This housing joins a linear module's rail to its motor and holds the screw's thrust bearings, with 341 N acting either way. From the rail's end face, seating face and centre plane: the axis is 23 mm high; a bearing pair, 22 mm across and 12 mm wide (up to 0.5 mm less), must stand 0.7 mm out toward the rail under a clamp plate with M3 screws on 24 x 18 mm; M3 screws enter the rail 26 mm each side at 4.5 and 17.5 mm height, and the nut sets the final alignment. A 10 mm adapter plate with a 32 mm spigot and M4 screws on a 40 mm circle puts the motor face at 69 mm, the motor weighs 1.5 kg with its centre 40 mm further out, its 26 mm coupling passes 1.4 N m and has a clamp screw 54 mm out and 9 mm off centre, a cover may follow, and 3,000 a year are needed within 60 mm width.

At 3,000 a year a die is justified, so this is an A380 casting, machined on its faces and bores.

The 13.5 mm bearing wall bolts directly to the rail, so thrust does not pass through the open middle. Its seat is 11.3 mm deep, leaving the pair proud for clamping, and an 18.5 mm shoulder bore backs the outer rings. Rail screws run in 3.6 mm holes, which lets the nut align the housing. Holes of 4 mm in the 9.5 mm motor flange give a straight driver access to them.

Between the walls is a 36 mm window for the coupling. A floor 38 mm wide joins the walls below and two bars join them above. Seen from above they do not overlap, so the main die halves shape the window between them. The shut-off faces lean 3 degrees.

Pockets thin both end walls for even casting. A 4.5 mm hole from the top reaches the coupling's motor-side screw. Two M3 threads on top take the cover.

CAD program (CadQuery, mm):

```python
"""Motor bracket."""

from math import cos, radians, sin, tan
import cadquery as cq

PITCH = {2.5: 0.45, 3: 0.5, 4: 0.7, 5: 0.8}
TAP_DRILL = {2.5: 2.05, 3: 2.5, 4: 3.3, 5: 4.2}
EDGE = 0.4
RELIEF = 0.5
END_SCREW_Y, END_SCREW_Z = 26, (4.5, 17.5)
FLOAT_D = 3.6  # the bracket floats on its screws, so that the nut can centre it before they are tightened
AXIS_H = 23  # the screw's axis, in the middle of the motor plate
COVER_SCREW_Y, COVER_THREAD = 23.5, 4.5  # M3 for the optional cover
BRACKET_L, BRACKET_W, BRACKET_H, BRACKET_FRONT_H, PARTING_H = 59, 58.5, 44.5, 42.5, 41
BEARING_WALL, FLANGE_T, STEP_L = 13.5, 9.5, 1.5
TOP_R, FRONT_TOP_R, BOTTOM_R = 1.5, 1, 0.6
WINDOW_H, WINDOW_R, WAIST_W, RIM_H = 35.5, 4, 38, 8.5
TRAY_W, TRAY_H, TRAY_R = 33, 5, 1.2
SIDE_DRAFT, CORE_DRAFT, SHUT_OFF, POCKET_DRAFT = 0.6, 1, 3, 3
MARK_D, MARK_H, MARK_Y, MARK_IN = 6, 0.2, 21.8, 4.7
SEAT_X, SEAT_Y, SEAT_H, SEAT_R = 13.3, 23, 21, 4  # milled seat of the rail screws
ACCESS_D = 4
FLANGE_PCD = 40
REGISTER_D, REGISTER_L, SHOULDER_D = 32, 11, 18.5
KEY_HOLE_D, KEY_HOLE_Y = 4.5, 9  # reaches the coupling's motor-side clamp screw
WALL_POCKETS, WALL_CORING = [(21, 29, 10.5, 10), (19, 12.5, 6.5, 18), (0, 6.5, 26, 5.5), (0, 38.2, 40, 4)], 10
FLANGE_POCKETS, FLANGE_CORING = [(22.5, 31.5, 6.5, 18), (20.5, 11, 4, 9)], 6
POCKET_R, POCKET_FLOOR_R = 1.8, 0.8
FIXED = (10, 22, 6)
PROUD = 0.7  # the fixed pair, up to 0.5 under its width, stands out of its seat, so that the retainer clamps it
RETAINER_HOLES, RETAINER_THREAD = (24, 18), 6.4
SIDES = (1, -1)
END_SCREWS = [(side * END_SCREW_Y, z) for z in END_SCREW_Z for side in SIDES]
RETAINER_SCREWS = [(a * RETAINER_HOLES[0] / 2, AXIS_H + b * RETAINER_HOLES[1] / 2) for a in SIDES for b in SIDES]
FLANGE_SCREWS = [(FLANGE_PCD / 2 * cos(radians(a)), AXIS_H + FLANGE_PCD / 2 * sin(radians(a))) for a in range(45, 360, 90)]


def end_holes(x, points, d, depth):
    """Round holes at places (y, z) on a face across the rail; a negative depth runs along -x."""
    return cq.Workplane("YZ", origin=(x, 0, 0)).pushPoints(points).circle(d / 2).extrude(depth)


def drill_depth(size, thread):
    """A tap hole runs two pitches past its thread."""
    return thread + 2 * PITCH[size]


def tapped(size, thread):
    """The room of a drilled hole below z = 0, with its point and its thread."""
    d, depth = TAP_DRILL[size], drill_depth(size, thread)
    return (
        cq.Workplane("XZ")
        .polyline([(0, 0), (size / 2, 0), (size / 2, -thread), (d / 2, -thread),
                   (d / 2, -depth), (0, -depth - d / 2 * tan(radians(20)))])
        .close()
        .revolve(360, (0, 0, 0), (0, 1, 0))
    )


def bracket_section(height, corner):
    """The bracket's outline across the rail: widest at the die's parting."""
    half, lean = BRACKET_W / 2, tan(radians(SIDE_DRAFT))
    right = [(half - (PARTING_H - RELIEF) * lean, RELIEF), (half, PARTING_H), (half - (height - PARTING_H) * lean, height)]
    return (
        cq.Sketch()
        .polygon([*right, *[(-y, z) for y, z in reversed(right)], right[0]])
        .vertices(">Y").fillet(corner)
        .reset()
        .vertices("<Y").fillet(BOTTOM_R)
        .reset()
    )


def bracket_block():
    """The bracket before its cores."""
    step = (
        cq.Workplane("XZ")
        .polyline([(BEARING_WALL, BRACKET_FRONT_H), (BEARING_WALL + STEP_L, BRACKET_H), (BEARING_WALL, BRACKET_H)])
        .close()
        .extrude(BRACKET_W, both=True)
    )
    front = cq.Workplane("YZ").placeSketch(bracket_section(BRACKET_FRONT_H, FRONT_TOP_R)).extrude(BEARING_WALL)
    return (
        cq.Workplane("YZ", origin=(BEARING_WALL, 0, 0))
        .placeSketch(bracket_section(BRACKET_H, TOP_R))
        .extrude(BRACKET_L - BEARING_WALL)
        .cut(step)
        .union(front)
    )


def wedge(width, at):
    """A long prism that widens upward by the die's shut-off angle; it is `width` wide at the height `at`."""
    right = [(width / 2 + (z - at) * tan(radians(SHUT_OFF)), z) for z in (-10, BRACKET_H + 10)]
    return (
        cq.Workplane("YZ")
        .polyline([*right, *[(-y, z) for y, z in reversed(right)]])
        .close()
        .extrude(BRACKET_L)
    )


def bay(mouth, floor, corner=0):
    """The room between bearing wall and flange, right across, drafted from its mouth to its rounded floor."""
    lean = abs(floor - mouth) * tan(radians(CORE_DRAFT))
    near, far = BEARING_WALL, BRACKET_L - FLANGE_T
    side = cq.Sketch().polygon([(near, mouth), (far, mouth), (far - lean, floor), (near + lean, floor), (near, mouth)])
    if corner:
        side = side.vertices(">Y" if floor > mouth else "<Y").fillet(corner).reset()
    return cq.Workplane("XZ").placeSketch(side).extrude(BRACKET_W, both=True)


def bracket_windows():
    """Formed from below, beside the floor and under the two top bars."""
    return bay(RELIEF, WINDOW_H, WINDOW_R).cut(wedge(WAIST_W, RELIEF))


def bracket_well():
    """Formed from above, between the top bars: the floor is a tray with two rims."""
    tray = bay(BRACKET_H, TRAY_H).intersect(wedge(TRAY_W, TRAY_H)).edges("<Z").fillet(TRAY_R)
    return tray.union(bay(BRACKET_H, RIM_H, WINDOW_R).intersect(wedge(WAIST_W, RELIEF)))


def bracket_pockets(x, way, pockets, depth):
    """Drafted pockets (y, z, width, height), both sides, that thin an end wall."""
    mouths = cq.Sketch()
    for y, z, width, height in pockets:
        mouths = mouths.push(list({(y, z), (-y, z)})).rect(width, height).reset()
    mouths = mouths.vertices().fillet(POCKET_R).reset()
    return (
        cq.Workplane(cq.Plane(origin=(x, 0, 0), xDir=(0, way, 0), normal=(way, 0, 0)))
        .placeSketch(mouths)
        .extrude(depth, taper=POCKET_DRAFT)
        .faces(">X" if way > 0 else "<X")
        .edges()
        .fillet(POCKET_FLOOR_R)
    )


def bracket_marks():
    """The prints of the four ejector pins."""
    return (
        cq.Workplane("XY", origin=(BRACKET_L / 2, 0, RELIEF))
        .rarray(BRACKET_L - 2 * MARK_IN, 2 * MARK_Y, 2, 2)
        .circle(MARK_D / 2)
        .extrude(MARK_H)
    )


bracket = bracket_block()
for room in (bracket_windows(), bracket_well(), bracket_marks(),
             bracket_pockets(0, 1, WALL_POCKETS, WALL_CORING), bracket_pockets(BRACKET_L, -1, FLANGE_POCKETS, FLANGE_CORING)):
    bracket = bracket.cut(room)

# Seat of the fixed bearings, and register of the motor plate
seat, floor, register = FIXED[1] / 2, 2 * FIXED[2] - PROUD, REGISTER_D / 2
bracket = bracket.cut(
    cq.Workplane("XY", origin=(0, 0, AXIS_H))
    .polyline([(0, 0), (0, seat + EDGE), (EDGE, seat), (floor, seat), (floor, SHOULDER_D / 2),
               (BEARING_WALL + 2, SHOULDER_D / 2), (BEARING_WALL + 2, 0)])
    .close()
    .revolve(360, (0, 0, 0), (1, 0, 0))
)
inside = BRACKET_L - REGISTER_L
bracket = bracket.cut(
    cq.Workplane("XY", origin=(0, 0, AXIS_H))
    .polyline([(inside, 0), (inside, register), (BRACKET_L - EDGE, register), (BRACKET_L, register + EDGE), (BRACKET_L, 0)])
    .close()
    .revolve(360, (0, 0, 0), (1, 0, 0))
)

# Flat seats for the rail screws
bracket = bracket.cut(
    cq.Workplane("XY")
    .pushPoints([(SEAT_X + SEAT_R, side * (SEAT_Y + SEAT_R)) for side in SIDES])
    .slot2D(4 * SEAT_R, 2 * SEAT_R, 90)
    .extrude(SEAT_H)
)

bracket = bracket.cut(end_holes(0, END_SCREWS, FLOAT_D, BEARING_WALL + 1))
retainer_hole = tapped(3, RETAINER_THREAD).rotate((0, 0, 0), (0, 1, 0), -90)
for y, z in RETAINER_SCREWS:
    bracket = bracket.cut(retainer_hole.translate((0, y, z)))
bracket = bracket.cut(end_holes(BRACKET_L, END_SCREWS, ACCESS_D, -(FLANGE_T + 1)))
bracket = bracket.cut(end_holes(BRACKET_L, FLANGE_SCREWS, 4, -(REGISTER_L + 1)))
for side in SIDES:
    bracket = bracket.cut(tapped(3, COVER_THREAD).translate((BEARING_WALL / 2, side * COVER_SCREW_Y, BRACKET_FRONT_H)))
bracket = bracket.cut(
    cq.Workplane("XY", origin=(BRACKET_L - FLANGE_T / 2, KEY_HOLE_Y, AXIS_H))
    .circle(KEY_HOLE_D / 2)
    .extrude(BRACKET_H - AXIS_H)
)

result = bracket
```
